- The driven half of a three-speed feed change. 40 a year, one per machine.
- Heights are from the lower bush's face; the upper bush's face is at 94. The gears must stay between them.
- Driver: a sliding cluster on a parallel shaft 50 away, module 1.25, with 20, 60 and 40 teeth. Each gear is 8 wide; in the middle position they begin at 23, 45 and 67.
- The cluster slides 17 each way. Down, middle and up must give 1/3, 3 and 1 turns per turn of the cluster, with never two pairs in mesh.
- Shaft: 11.97 across, with a 4 mm cross hole at 23. All three speeds drive it.
- Torque on that shaft: 96 N m at the quill's pinion / 54 = 1.8, about 5 with the worm gear's losses. Up to 213 rpm, lightly oiled.

The ratios and the 50 mm centre distance ask for 60, 20 and 40 teeth. They begin at 6, 45 and 84, where the cluster's gears arrive in its three positions. On the way, one pair parts after 8 mm and the next meets after 9, so two speeds never engage together.

The hub between them is 21 across. The cluster's 60-tooth gear is 77.5 over its tips and sweeps past with 50 - 38.75 - 10.5 = 0.75 mm to spare.

All three gears and the hub are one piece, so a single 4 mm pin drives the shaft at every speed. The block fills the space between the bushes, less 0.05 at each end, and so locates itself.

The 20-tooth gear is loaded most: 5 N m / 12.5 mm = 400 N, or about 143 N/mm² at the tooth's root over its 7 mm of full face. Sliding into mesh also batters the tooth ends, so the block is of 16MnCr5, hobbed, chamfered and case-hardened, with the bore honed afterwards. The 31 mm beside the middle gear leaves room for the hob.

Square tooth ends would catch on the cluster's teeth as it slides in, with only the 0.15 mm of backlash to enter by in a pitch of 3.93, and their hard, sharp edges would chip. So the tooth ends of all three gears are chamfered 0.5 mm at 45°, on flanks and tips, before hardening. That leaves 7 mm of full face, and the steel carries the 143 N/mm² at the 20-tooth gear's root easily.

The cluster's designer is asked for the same 0.5 mm chamfer on its three gears. This block's chamfers alone widen the way in to 0.15 + 2 x 0.5 = 1.15 mm of the pitch, and both together to 2.15. In the rest of the pitch the teeth still meet end to end, until one of the shafts turns a little.

The part in CadQuery (millimetres):

```python
"""Feed gear block. The lower bush's face, the brief's zero for heights, is at z = 187 here."""

import math
import cadquery as cq

PLAY = 0.05
BACKLASH = 0.15
FEED_SHAFT_D = 12
FEED_PIN_D = 4
CHANGE_MODULE, CHANGE_SUM, CHANGE_TEETH, CHANGE_FACE, CHANGE_SHIFT = 1.25, 80, (20, 60, 40), 8, 17
TOOTH_CHAMFER = 0.5  # cut before hardening
CLUSTER_Z = (210, 232, 254)
GEAR_BLOCK_Z = (187, 281)
FEED_LAY_PINS_Z = (164, 210)
BLOCK_GEARS_Z = [z + way * CHANGE_SHIFT for z, way in zip(CLUSTER_Z, (-1, 0, 1))]


def polar(radius, degrees):
    return radius * math.cos(math.radians(degrees)), radius * math.sin(math.radians(degrees))


def flank(module, count, backlash=BACKLASH, chamfer=0):
    """Radii and half angles of an involute tooth of 20 degrees, from root to tip; chamfer comes off its flanks and tip."""
    pitch, pressure = module * count / 2, math.radians(20)
    base, root, tip = pitch * math.cos(pressure), pitch - 1.25 * module, pitch + module - chamfer
    involute = lambda angle: math.tan(angle) - angle
    half = lambda r: (math.pi / 2 / count - (backlash / 4 + chamfer) / pitch + involute(pressure) - involute(math.acos(min(base / r, 1))))
    foot = max(base, root)
    return [(r, math.degrees(half(r))) for r in ([root] if foot > root + 0.1 else []) + [foot, (foot + tip) / 2, tip]]


def toothed(side, count, z):
    """The outline of a spur gear at a height; one tooth is centred on +x."""
    profile = cq.Workplane("XY", origin=(0, 0, z))
    for k in range(count):
        angle = 360 * k / count
        rise = [polar(r, angle - half) for r, half in side]
        fall = [polar(r, angle + half) for r, half in side[::-1]]
        profile = profile.lineTo(*rise[0]) if k else profile.moveTo(*rise[0])
        if len(side) > 3:
            profile = profile.lineTo(*rise[1])
        profile = (
            profile.threePointArc(rise[-2], rise[-1])
            .threePointArc(polar(side[-1][0], angle), fall[0])
            .threePointArc(fall[1], fall[2])
        )
        if len(side) > 3:
            profile = profile.lineTo(*fall[3])
    return profile.close().val()


def gear(module, count, start, end):
    """A spur gear with chamfered tooth ends."""
    full, thinned = flank(module, count), flank(module, count, chamfer=TOOTH_CHAMFER)
    sections = (start, thinned), (start + TOOTH_CHAMFER, full), (end - TOOTH_CHAMFER, full), (end, thinned)
    return cq.Solid.makeLoft([toothed(side, count, z) for z, side in sections], True)


low, high = GEAR_BLOCK_Z
gears = cq.Workplane("XY", origin=(0, 0, low + PLAY)).circle(21 / 2).extrude(high - low - 2 * PLAY)
for count, z in zip(CHANGE_TEETH, BLOCK_GEARS_Z):
    gears = gears.union(gear(CHANGE_MODULE, CHANGE_SUM - count, z, z + CHANGE_FACE))
gears = gears.faces("<Z").workplane().hole(FEED_SHAFT_D)
gears = gears.faces("<Z or >Z").edges().chamfer(0.5)

pin_hole = cq.Workplane("YZ", origin=(0, 0, FEED_LAY_PINS_Z[1])).circle(FEED_PIN_D / 2).extrude(40, both=True)

result = gears.cut(pin_hole)
```
